A pool robot's brush roller is driven in two separate halves. This is the body of one half. Datum: its inner end, on the roller's axis.

- Three ready-tufted brush sleeves, each 36 mm long with a bore of 60.3 mm, sit side by side from the inner end. Each has an internal key 4.7 mm wide whose tip lies 28.7 mm from the axis.
- A foam ring, 30.5 mm long with a 57 mm bore, is stretched on after them.
- End fittings with flanges 138.5 mm apart go 14 mm and 18 mm into the ends. They are made to suit this part's bore and are fixed for good.
- A 12 mm axle runs through the middle.
- Torque: 2.3 N m at most, from the outer fitting to the sleeves.
- The inside floods with chlorinated water.
- 40,000 a year.

Round, constant in section and always wet: that describes plastic pipe. PVC withstands chlorine, and fittings of the same material can be cemented in. A moulded tube of this length would need draft, which the sleeves' straight bore does not allow.

The outside is 60 mm, so the sleeves slide on with 0.3 mm of play, and the foam ring stretches by 5% and grips. The pipe is sawn to 138.5 mm.

One keyway, 5 mm wide and 1.5 mm deep, runs the whole length, so that a single milling pass makes it and all three sleeves slide in from one end. If the sleeves take the whole 2.3 N m, the keys push with 2.3 N m / 29 mm = 79 N over 108 mm, which is under 1 MPa. The 3.3 mm wall keeps 1.8 mm under the keyway and leaves a bore of 53.4 mm for the fittings.

The model, in build123d:

```python
"""Roller tube, along Z. Its inner end, the brief's datum, lies at z = 2.5; z = 0 is the middle of the joint between the roller's two halves."""

from build123d import *

TUBE_D, TUBE_HALF, TUBE_WALL = 60, 141, 3.3
KEY_W, KEY_H = 5, 1.5  # the keyway for the bristle sleeves
HUB_FLANGE = 2.3
JOINT_GAP = 0.4
JOINT_HALF = HUB_FLANGE + JOINT_GAP / 2
FOAM_HALF = 68
SLEEVE_R = 32.5
FIN_X = FOAM_HALF + 2 * JOINT_HALF
FIN_SEAM, FIN_BUTTONS, BUTTON_D = 120, [(12, 7), (-11, 42)], 5  # for other tubes, which carry a rubber mat held by buttons; this one has none


def turned(*points):
    """A body of revolution about Z through points (r, z)."""
    return Solid.revolve(Face(Wire.make_polygon([(r, 0, z) for r, z in points])), 360, Axis.Z)


def rod(d, z0, z1):
    return turned((0, z0), (d / 2, z0), (d / 2, z1), (0, z1))


def along_x(side, x=0, y=0, z=0, turn=0):
    """Places a piece with its own Z pointing outward on that side, and its own Y turned up from +y by turn."""
    return Pos(side * x, y, z) * Rot(turn, 0, 0) * Rot(0, side * 90, 0)


def button_places(side):
    """Where the buttons sit on tubes that carry a mat, with Z pointing out; not used for this tube."""
    return [Rot(0, 0, 90 + side * (FIN_SEAM + angle - 90)) * along_x(1, SLEEVE_R, 0, z) for angle, z in FIN_BUTTONS]


start = JOINT_HALF
buttons = 0

with BuildPart() as tube:
    with BuildSketch(Plane.XY.offset(start)):
        Circle(TUBE_D / 2)
        Circle(TUBE_D / 2 - TUBE_WALL, mode=Mode.SUBTRACT)
        if not buttons:
            with Locations((0, TUBE_D / 2)):
                Rectangle(KEY_W, 2 * KEY_H, mode=Mode.SUBTRACT)
    extrude(amount=TUBE_HALF - start)
    if buttons:
        add([Pos(0, 0, FIN_X) * place * rod(BUTTON_D, -10, 0) for place in button_places(buttons)], mode=Mode.SUBTRACT)

result = tube.part
```
